This housing is a robot arm's elbow: it turns on the lower arm and carries the forearm's roll gearbox. 800 a year.

Datum: roll axis, x forward, y left, z up. The elbow axis runs along y at x 0, z −150.

Elbow axis, in grease that goes in at the lower arm's crown and out through this housing:
- reducer output, pilot 112, joint at y −77, eight M10 on radius 28, four 12 mm pins on radius 39; under the screw heads a steel ring, 73 outside, 34 inside, 5 thick
- motor, 90 mm square, from y −38 leftward to 134, its encoder cap to 168, pilot 80, four M6 on a 100 circle; input gear up to 26 mm thick

Roll gearbox, in oil:
- spindle bearing 85 × 13 from x 125
- motor adapter at x 125, y 103, z 12, pilot 34, four M6 on a 100 circle
- floating 28 × 8 bearings from x 134 to 142 at (y 89.3, z −26.1) and (59.6, −53.7)
- cover joint at x 205

Valve box: M6 at x 150 and 190, y ±24, z 92. Stop post: radius 105 from the elbow axis, y −125 to −94.

An emergency stop brings 2,060 N·m. Grinding dust falls from above.

Two axes meet here at a fixed offset, so I make the elbow wall and the gearbox one casting and mill both from it. It rides at the end of the lower arm, which calls for aluminium. A356 in sand suits 800 a year and the cored rooms.

The reducer bolts to a 19 mm wall. The eight M10 screws, at about 28 kN each, hold only 0.94 kN·m by friction. The four pins therefore take the stop: 2,060/(4 × 0.039) = 13 kN each, or 79 MPa in reamed holes 14 mm deep.

A 74 mm room behind the wall gives access to the screws, and a 34 mm hole passes the input gear. The room also takes the steel ring: bare screw heads would press the aluminium with 264 MPa, the ring presses it with about 90. A cast hood covers the motor from above as far as y 105 and is open below and at its end. The last 29 mm of the motor and its encoder cap stand out beyond it, so their own joints must keep the dust out.

The gear room opens forward to the cover joint, with 1° of draft for its core. The two bearing seats are 9.5 mm deep, so a wave washer fits behind each floating bearing. A cast lug meets the stop post.

CAD program (CadQuery, mm):

```python
"""Elbow casing. J3 is the elbow axis, J4 the roll axis."""

from math import acos, atan2, cos, dist, radians, sin, tan
import cadquery as cq

ELBOW_RISE = 150
BASE = cq.Location()
YZ, XZ = cq.Location(cq.Plane.YZ()), cq.Location(cq.Plane.XZ())
DRAFT = 1.5
STOCK = 3  # on the machined faces of castings
LEAD_IN = 0.5
CORD, THIN_CORD, SQUEEZED = 2.5, 1.5, 0.78  # O-rings, and the depth of their room in cords
N7 = 0.02
DOWEL_PLAY = 0.02
MARK_DEPTH = 0.8
PITCH = {3: 0.5, 4: 0.7, 5: 0.8, 6: 1, 8: 1.25, 10: 1.5, 12: 1.75}
CLEAR = {3: 3.4, 4: 4.5, 5: 5.5, 6: 6.6, 8: 9, 10: 11, 12: 13.5, 16: 18}
PLUG_D, PLUG_PITCH = 10, 1  # DIN 908 M10x1


class Holes:
    def __init__(self, kind, d, depth, places):
        self.kind, self.d, self.depth, self.places = kind, d, depth, places  # kind: drill, ream, tap, tap through, port, bore, seat


class Facing:
    def __init__(self, place, length, width):
        self.place, self.length, self.width = place, length, width


class Mark:
    def __init__(self, place, length):
        self.place, self.length = place, length  # a notch along the place's x; the two of a joint line up at its zero


def on_top(x, y, z):
    return cq.Location((x, y, z))


def on_bottom(x, y, z):
    return cq.Location((x, y, z), (1, 0, 0), 180)


def on_right(x, y, z):
    """A place on a face that looks toward -y, the lower arm's side; its own x and y are x and z."""
    return cq.Location(cq.Plane((x, y, z), (1, 0, 0), (0, -1, 0)))


def on_left(x, y, z):
    return cq.Location(cq.Plane((x, y, z), (-1, 0, 0), (0, 1, 0)))


def on_front(x, y, z):
    return cq.Location(cq.Plane((x, y, z), (0, 1, 0), (1, 0, 0)))


def on_rear(x, y, z):
    return cq.Location(cq.Plane((x, y, z), (0, -1, 0), (-1, 0, 0)))


def polar(radius, angle):
    return radius * cos(radians(angle)), radius * sin(radians(angle))


def spaced(count, first=0):
    return [first + 360 * k / count for k in range(count)]


def ring(place, radius, angles):
    return [place * cq.Location((*polar(radius, a), 0)) for a in angles]


def raised(places, height):
    return [p * cq.Location((0, 0, height)) for p in places]


def rectangle(u0, u1, v0, v1, radius=0):
    return [(u0, v0, radius), (u1, v0, radius), (u1, v1, radius), (u0, v1, radius)]


def ring_seat(place, bore, cord):
    """The room for an O-ring round a pilot or bearing, at the mouth of its bore."""
    return Holes("bore", round(bore + 2.7 * cord, 1), SQUEEZED * cord, [place])


def under_ring(place, d, depth):
    """A seat that starts under the room of a thin O-ring."""
    return Holes("seat", d, depth - SQUEEZED * THIN_CORD, raised([place], -SQUEEZED * THIN_CORD))


def spot_faces(places, height, d=18):
    """Flat seats for the sealing rings of plugs, or for other heads."""
    return Holes("bore", d, height, raised(places, height))


def centres(a, b):
    """The centre distance of two gears (module, teeth)."""
    return a[0] * (a[1] + b[1]) / 2


def meeting(p, p_reach, q, q_reach):
    """The axis that lies at two centre distances from the axes p and q, left of the way from p to q."""
    span = dist(p, q)
    turn = acos((span**2 + p_reach**2 - q_reach**2) / (2 * span * p_reach)) + atan2(q[1] - p[1], q[0] - p[0])
    return p[0] + p_reach * cos(turn), p[1] + p_reach * sin(turn)


MEDIUM_PILOT, MEDIUM_PILOT_LENGTH, MEDIUM_BOLT_CIRCLE = 80, 3, 100  # J3, J4
CASING_SIDE, HOOD_END = -78, 105
GEARBOX_REAR = 125
GEARBOX_FLOOR = 142
GEARBOX_SPLIT = 205
GEARBOX_TOP = 92
GEARBOX = [(-80, -45, 12), (-45, -108, 12), (98, -108, 12), (152, -48, 12), (152, 60, 12), (95, 64, 20), (42, 86, 12), (-36, 86, 12), (-80, 38, 12)]
GEAR_ROOM = [(-72, -32, 20), (-28, -80, 20), (34, -94, 20), (90, -94, 20), (137, -44, 20), (137, 40, 20), (66, 46, 20), (32, 73, 20), (-30, 73, 20), (-72, 30, 20)]
GEARBOX_SCREWS = [(-67, -48), (-36, -96), (25, -101), (96, -97), (144, -44), (140, 51), (72, 60), (20, 79.5), (-32, 79), (-71, 37)]
GEARBOX_DOWELS = [(-52, -74), (108, 53)]
J4_PINION, J4_WHEEL, J4_LAST, J4_RING = (1, 18), (1, 63), (1.5, 17), (1.5, 90)
J4_MOTOR_AXIS = (103, 12)
SECOND_AXIS = polar(centres(J4_LAST, J4_RING), -42)
FIRST_AXIS = meeting(J4_MOTOR_AXIS, centres(J4_PINION, J4_WHEEL), SECOND_AXIS, centres(J4_PINION, J4_WHEEL))
WAVE_ROOM = 1.5  # behind each countershaft's floating bearing
J4_SEAT, J4_REAR = on_rear(GEARBOX_REAR, *J4_MOTOR_AXIS), on_rear(GEARBOX_REAR, 0, 0)
REAR_CAP_R = 49.5
HOOD_FLOOR, J3_PAD = -40, 92
J3_CARRIER, J3_MOTOR = on_right(0, CASING_SIDE - 2, -ELBOW_RISE), on_left(0, HOOD_FLOOR + 2, -ELBOW_RISE)
J3_JOINT, J3_WALL, J3_INPUT_WAY, J3_BOLT_ROOM = J3_CARRIER * cq.Location((0, 0, -3)), 19, 34, 74
J3_BOLTS, J3_DOWELS = ring(BASE, 28, spaced(8, 22.5)), ring(BASE, 39, spaced(4))  # the spring pins alone carry the 2060 N m of an emergency stop
J3_LEDGE = MEDIUM_PILOT_LENGTH + SQUEEZED * CORD
J3_OUTLET = on_rear(-57, -52, -ELBOW_RISE)  # on the motor's side of the reducer; the grease goes in at the arm's crown
SIDE_PAD = on_right(160, CASING_SIDE - 3, -68)
TOP_PAD = [on_top(x, y, GEARBOX_TOP) for x in (150, 190) for y in (-24, 24)]
GEARBOX_PLUGS = [on_top(178, 105, 68), on_bottom(178, 62, -110)]  # filler and vent, drain
GEARBOX_GLASS = on_left(178, 154, 12)
ELBOW_CLAMP = on_right(166, CASING_SIDE - 2, -120) * cq.Location((0, 0, 0), (0, 0, 1), -34)
ELBOW_CLAMP_SCREWS = ring(ELBOW_CLAMP, 10, (90, 270))
HOOD_TOP = -67
HOOD_SCREWS = [on_left(84, HOOD_END, -98)]
DECK_SCREWS = [on_top(-24, -20, HOOD_TOP), on_top(-50, 30, HOOD_TOP)]  # tie mount, earth
CASING_CUTS = {
    "carrier face": Holes("bore", 128, STOCK + 1, raised([J3_CARRIER], STOCK + 1)),
    "carrier pilot": Holes("seat", 112, 3, [J3_CARRIER]),
    "clamp threads": Holes("tap", 6, 12, ELBOW_CLAMP_SCREWS),
    "input way": Holes("bore", J3_INPUT_WAY, J3_WALL, [J3_JOINT]),
    "carrier holes": Holes("drill", CLEAR[10], J3_WALL, [J3_JOINT * p for p in J3_BOLTS]),
    "carrier dowels": Holes("ream", 12, 14, [J3_JOINT * p for p in J3_DOWELS]),
    "J3 motor pad": Facing(J3_MOTOR, J3_PAD + 2, J3_PAD + 2),
    "J3 motor pilot": Holes("seat", MEDIUM_PILOT, J3_LEDGE, [J3_MOTOR]),
    "J3 bolt room": Holes("bore", J3_BOLT_ROOM, J3_MOTOR.toTuple()[0][1] - J3_LEDGE - J3_WALL - J3_JOINT.toTuple()[0][1], raised([J3_MOTOR], -J3_LEDGE)),
    "J3 motor threads": Holes("tap", 6, 13, ring(J3_MOTOR, MEDIUM_BOLT_CIRCLE / 2, spaced(4, 45))),
    "hood thread": Holes("tap", 6, 12, HOOD_SCREWS),
    "deck threads": Holes("tap", 6, 14, DECK_SCREWS),
    "hood rear thread": Holes("tap through", 5, 7, [on_rear(-64, 65, -136)]),
    "side pad threads": Holes("tap", 6, 12, [SIDE_PAD * cq.Location((-12, v, 0)) for v in (-14, 14)]),
    "J3 mark": Mark(J3_CARRIER * cq.Location((-61, 0, 0)), 6),
    "J3 outlet spot": spot_faces([J3_OUTLET], 9),
    "J3 grease outlet": Holes("port", PLUG_D, 22, [J3_OUTLET]),
    "glass spot": spot_faces([GEARBOX_GLASS], 2),
    "glass port": Holes("port", PLUG_D, 21, [GEARBOX_GLASS]),
    "drain spot": spot_faces(GEARBOX_PLUGS[1:], 2),
    "drain port": Holes("port", PLUG_D, 19, GEARBOX_PLUGS[1:]),
    "rear cap face": Holes("bore", 113, STOCK, raised([J4_REAR], STOCK)),
    "J4 motor pad": Facing(J4_SEAT, 100, 100),
    "rear cap ring": ring_seat(J4_REAR, 85, THIN_CORD),
    "rear bearing seat": under_ring(J4_REAR, 85 - N7, 13),
    "spindle way": Holes("bore", 78, 4, raised([J4_REAR], -13)),
    "rear cap threads": Holes("tap", 5, 10, ring(J4_REAR, REAR_CAP_R, spaced(6, 30))),
    "adapter ring": ring_seat(J4_SEAT, 34, THIN_CORD),
    "adapter pilot": under_ring(J4_SEAT, 34, 17),
    "J4 motor threads": Holes("tap", 6, 11, ring(J4_SEAT, MEDIUM_BOLT_CIRCLE / 2, spaced(4, 45))),
    "split face": Facing(on_front(GEARBOX_SPLIT, 36, -11), 244, 210),
    "countershaft seats": Holes("seat", 28, 8 + WAVE_ROOM, [on_front(GEARBOX_FLOOR, *p) for p in (FIRST_AXIS, SECOND_AXIS)]),
    "cover threads": Holes("tap", 5, 12, [on_front(GEARBOX_SPLIT, *p) for p in GEARBOX_SCREWS]),
    "dowel holes": Holes("ream", 6 + DOWEL_PLAY, 9, [on_front(GEARBOX_SPLIT, *p) for p in GEARBOX_DOWELS]),
    "top pad": Facing(on_top(168, 0, GEARBOX_TOP), 80, 80),
    "top threads": Holes("tap", 6, 12, TOP_PAD),
    "vent spot": Holes("bore", 20, 4, raised(GEARBOX_PLUGS[:1], 4)),
    "vent port": Holes("port", PLUG_D, 29, GEARBOX_PLUGS[:1]),
}


def outline(corners, inset=0):
    """A wire through corners (u, v, radius) that run anticlockwise, its sides moved in by inset."""
    points, bends = [cq.Vector(c[0], c[1], 0) for c in corners], []
    for k, point in enumerate(points):
        come, go = (point - points[k - 1]).normalized(), (points[(k + 1) % len(points)] - point).normalized()
        turn = atan2(come.cross(go).z, come.dot(go))
        inward = (cq.Vector(-come.y, come.x, 0) + cq.Vector(-go.y, go.x, 0)).normalized()
        point, side = point + inward * (inset / cos(turn / 2)), 1 if turn > 0 else -1
        radius = max(corners[k][2] - side * inset, 0.5) if len(corners[k]) > 2 and corners[k][2] else 0
        leg = radius * tan(abs(turn) / 2)
        bends.append((point - come * leg, point + inward * (side * radius * (1 / cos(turn / 2) - 1)), point + go * leg))
    edges = []
    for bend, after in zip(bends, bends[1:] + bends[:1]):
        if (bend[2] - bend[0]).Length > 1e-6:
            edges.append(cq.Edge.makeThreePointArc(*bend))
        if (after[0] - bend[2]).Length > 1e-6:
            edges.append(cq.Edge.makeLine(bend[2], after[0]))
    return cq.Wire.assembleEdges(edges)


def prism(place, corners, start, end):
    face = cq.Face.makeFromWires(outline(corners))
    return cq.Solid.extrudeLinear(face, cq.Vector(0, 0, end - start)).moved(place * cq.Location((0, 0, start)))


def lofted(place, sections):
    """A ruled solid through sections (height, corners) or (height, corners, inset)."""
    return cq.Solid.makeLoft([outline(*s[1:]).moved(cq.Location((0, 0, s[0]))) for s in sections], True).moved(place)


def drafted(place, corners, start, end, edge=0, draft=DRAFT):
    """A pad that narrows from start to end, where its edge is rounded."""
    pad = lofted(BASE, [(start, corners), (end, corners, abs(end - start) * tan(radians(draft)))])
    if edge:
        pad = pad.fillet(edge, pad.faces(">Z" if end > start else "<Z").Edges())
    return pad.moved(place)


def spun(profile, place=BASE):
    """The solid of revolution of a profile (radius, height, corner radius) about a place's z."""
    face = cq.Face.makeFromWires(outline(profile).moved(XZ))
    return cq.Solid.revolve(face, 360, cq.Vector(0, 0, 0), cq.Vector(0, 0, 1)).moved(place)


def boss(place, d, depth, rise=0, draft=3):
    """A cast boss under a place, with stock on top of it."""
    return spun([(0, -depth), (d / 2 + (depth + rise) * tan(radians(draft)), -depth), (d / 2, rise, 1.5), (0, rise)], place)


def blend(casting, radius, feature):
    """Adds a feature to a casting, and rounds the inside corners that it makes."""
    old = cq.Compound.makeCompound(casting.edges().vals() + feature.Edges())
    return (
        casting.union(feature)
        .edges()
        .filter(lambda e: old.distance(cq.Vertex.makeVertex(*e.positionAt(0.5).toTuple())) > 1e-3)
        .fillet(radius)
    )


def hole_profile(kind, d, depth):
    r = d / 2
    if kind in ("tap", "port"):
        pitch = PLUG_PITCH if kind == "port" else PITCH[d]
        core = round(d - pitch, 1) / 2
        thread, drilled = (10, depth) if kind == "port" else (depth, depth + 2.5 * pitch)
        return [(r, 0), (r, -thread), (core, -thread), (core, -drilled), (0, -drilled - core * tan(radians(20)))]
    if kind == "ream":
        return [(r, 0), (r, -depth), (r - 0.1, -depth), (r - 0.1, -depth - 1), (0, -depth - 1 - (r - 0.1) * tan(radians(20)))]
    if kind == "seat":
        return [(r + LEAD_IN, 0), (r, -LEAD_IN), (r, -depth), (0, -depth)]
    return [(r, 0), (r, -depth), (0, -depth)]


def machine(part, *cuts):
    """Cuts faces, zero marks and groups of holes into a part."""
    for cut in cuts:
        if isinstance(cut, Facing):
            slab = cq.Workplane("XY").box(cut.length, cut.width, 2 * STOCK, centered=(True, True, False))
            part = part.cut(slab.val().moved(cut.place))
        elif isinstance(cut, Mark):
            notch = (
                cq.Workplane("XY", origin=(0, 0, -MARK_DEPTH))
                .slot2D(cut.length + 0.1, 0.1)
                .workplane(offset=2 * MARK_DEPTH)
                .slot2D(cut.length + 4 * MARK_DEPTH, 4 * MARK_DEPTH)
                .loft(ruled=True)
            )
            part = part.cut(notch.val().moved(cut.place))
        else:
            tool = spun([(0, 0), *hole_profile(cut.kind, cut.d, cut.depth)])
            part = part.cut(cq.Compound.makeCompound([tool.moved(p) for p in cut.places]), clean=False)
    return part


HOOD = [(-58, -196, 6), (60, -196, 6), (66, -122, 10), (135, -104, 6), (135, HOOD_TOP, 6), (-74, HOOD_TOP, 8)]

# J4 gearbox with its pads
body = (
    cq.Workplane(obj=lofted(YZ, [(GEARBOX_REAR + 1, GEARBOX, 9), (GEARBOX_REAR + 12, GEARBOX), (GEARBOX_SPLIT + 2, GEARBOX)]))
    .union(boss(J4_REAR, 112, 4, 2))
    .union(drafted(J4_SEAT, rectangle(-47, 47, -47, 47, 10), -14, 2))
    .union(drafted(BASE, rectangle(136, 202, -36, 36, 8), 80, GEARBOX_TOP + 2))
)
body = blend(body, 4, boss(GEARBOX_PLUGS[0], 28, 10, 2, draft=12))
for place in (GEARBOX_PLUGS[1], GEARBOX_GLASS):
    body = blend(body, 3, boss(place, 24, 6, 1.5))

# side wall that carries J3, and the hood over its motor
body = (
    body.union(drafted(XZ, [(-50, -214, 30), (60, -218, 30), (186, -146, 10), (186, -40, 8), (134, 14, 8), (62, -40, 8), (40, -62, 14), (-70, -64, 12)], -HOOD_FLOOR, -CASING_SIDE, 5))
    .cut(spun([(0, 2), (59, 2), (76, 90), (0, 90)], J4_REAR))
    .union(drafted(XZ, HOOD, 50, -HOOD_END, 3, draft=1))
)
for place in DECK_SCREWS:
    body = body.union(boss(place, 26, 4))
body = blend(body, 4, boss(J3_CARRIER, 122, 40, STOCK, DRAFT))
body = (
    body.union(drafted(ELBOW_CLAMP, rectangle(-9, 9, -19, 19, 6), -10, 0))
    .union(drafted(SIDE_PAD, [(-20, -21, 4), (18, -21, 4), (18, 21, 4), (-20, 21, 4), (-20, 7, 3), (-4, 7, 3), (-4, -7, 3), (-20, -7, 3)], -6, 0, 1.5))
    .union(drafted(on_rear(-70, -36, -128), rectangle(-12, 12, -7, 7, 3), -8, 0, 1.5))  # small pad on the hood's back
)
lug = [polar(92, 8), polar(124, 8), polar(132, 35), polar(124, 62), polar(92, 62), polar(98, 35)]
body = body.union(drafted(XZ, [(u, v - ELBOW_RISE, 5) for u, v in lug], 70, 112, 3))  # J3 stop lug

room = (
    cq.Workplane(obj=drafted(YZ, GEAR_ROOM, GEARBOX_SPLIT + 2, GEARBOX_FLOOR, 3, draft=1))
    .union(prism(XZ, [(-51, -230), (53, -230), (53, -196), (59, -78, 10), (-65, -78, 10), (-51, -196)], -HOOD_FLOOR, -HOOD_END - 1))
    .cut(drafted(J3_MOTOR, rectangle(-J3_PAD / 2, J3_PAD / 2, -J3_PAD / 2, J3_PAD / 2, 8), -3, 2))
)

result = machine(body.cut(room), *CASING_CUTS.values())
```
